At the drive end of a magnet rotor, a plate has to close the stack and give metal that can be drilled away for balancing. Zero is the stack's front face, counting forward.

The shaft has a ground seat 38 mm across from 0.5 to 6 mm, then a 44 mm collar. The plate arrives from the other end, over a 36 mm seat. The magnets are 74 mm across on the outside, and a glass band is wound over them and 3 mm on to the plate. The stator's bore round it is 76 mm.

The rotor reaches about 100 °C, and the plate must stay tight on the shaft without key or screw. It mustn't short the magnets' flux. Expect to remove about 1 g near the rim. Quantity: 2,000 a year.

Steel would lead the magnets' flux round their ends, so the plate is aluminium 6061-T6, turned as a plain disc 6 mm thick.

It holds by shrinkage. The bore is 37.92 mm, 0.08 mm tight. Heated to 160 °C it grows by 38 × 23.5×10⁻⁶ × 140 = 0.125 mm and drops on freely. At 100 °C the aluminium outgrows the steel by about 0.035 mm, so more than half of the grip stays. The stress at the bore is at most 0.08 / 38 × 69,000 = 145 MPa, well under yield.

The outside is 74 mm, flush with the magnets, so the band runs on without a step. A gram is 370 mm³ of aluminium, a few shallow holes near the rim. All edges have 0.5 mm chamfers.

The part in CadQuery (millimetres):

```python
"""Front plate."""

import cadquery as cq

LEAD_IN = 0.5
PLATE_SEAT_D = 38  # the front plate passes freely over the core's seat
CORE_D = 62
MAGNET_T = 6
ROTOR_D = CORE_D + 2 * MAGNET_T
PLATE_T, PLATE_FIT = 6, 0.08

bore, r, c = (PLATE_SEAT_D - PLATE_FIT) / 2, ROTOR_D / 2, LEAD_IN

result = (
    cq.Workplane("XY")
    .circle(r)
    .circle(bore)
    .extrude(PLATE_T)
    .edges("%CIRCLE")
    .chamfer(c)
)
```
